- Two of these, one above and one below, hold the roots of a drone propeller's two folding blades.
- From the rotor axis, on one line: a 4 mm motor shaft at the centre, which ends 5 mm above the motor's seat and so reaches only the lower plate, M3 screws to the motor at ±6 mm, and blade pivots at ±18.5 mm.
- Each pivot is a steel bush with a 4.4 mm end that stands in the plate. An M3 screw and nut clamp it.
- The motor's seat is flat and 20 mm across.
- Top speed is 7,500 rpm. A blade of about 11.5 g then pulls outward with some 580 N, shared by the two plates.
- Outdoor use, in rain and dust.
- Quantity: 1,440 a year.

The pull of opposite blades passes straight through the plate, so it is a flat link in tension: 290 N for each of the pair.

The plate is carbon-fibre epoxy laminate of 1.5 mm, with layers at 0/90° and ±45°. It is light and routs cleanly from sheet, outline and holes in one clamping, with a diamond-coated cutter and the dust drawn off. Phenolic laminate is easier to rout, but too weak for this plate, as the sums below show.

- Ends: 7 mm radius round a 4.5 mm pivot hole. The section beside the hole is (14 - 4.5) × 1.5 = 14 mm², so the stress is about 20 MPa. Tearing out toward the end gives about the same in shear. The bush's end, less its chamfer, presses on the hole with 290/(4.4 × 1.1) = 60 MPa, the highest of the three.
- Middle: 10 mm radius, which covers the motor's seat. Straight tangents join it to the ends, so the outline has no notch.
- Holes: 4.1 mm centres the lower plate on the shaft, and 3.2 mm clears the M3 screws.

At the edge of a hole loaded by a pin, the tension rises to about three times the mean: 3 × 20 = 60 MPa. Cotton-phenolic sheet breaks at some 60 to 80 MPa when dry, and at less once rain has soaked in. That would leave no margin at top speed, and a plate that breaks throws a blade. The carbon-fibre laminate bears some 400 MPa in tension, over six times the peak, and takes up hardly any water.

The plate is symmetrical, so one piece serves above and below. An overspeed run should confirm the pivot holes.

CAD program (OpenSCAD, mm):

```openscad
// Hub plate, of carbon-fibre epoxy laminate with layers at 0/90 and +-45 degrees.

$fn = 96;

BOTH = [1, -1];
THIN_T = 1.5;
BOND = 0.1;
BUSH_BORE = 3.2;
SPIGOT_HOLE = 4.5;
SHAFT_D = 4;
PROP_SCREW = 6;
HUB_R = 10;
HUB_END_R = 7;
BLADE_PIVOT = 18.5;

HUB_SCREWS = [for (s = BOTH) [s * PROP_SCREW, 0]];
BLADE_PIVOTS = [for (s = BOTH) [s * BLADE_PIVOT, 0]];

module outline() {
    hull() {
        circle(r = HUB_R);
        for (p = BLADE_PIVOTS)
            translate(p) circle(r = HUB_END_R);
    }
}

module holes(diameter, places) {
    for (p = places)
        translate(p) circle(d = diameter);
}

// A laminate plate on z = 0.
linear_extrude(height = THIN_T)
    difference() {
        outline();
        holes(BUSH_BORE, HUB_SCREWS);
        holes(SPIGOT_HOLE, BLADE_PIVOTS);
        holes(SHAFT_D + BOND, [[0, 0]]);
    }
```
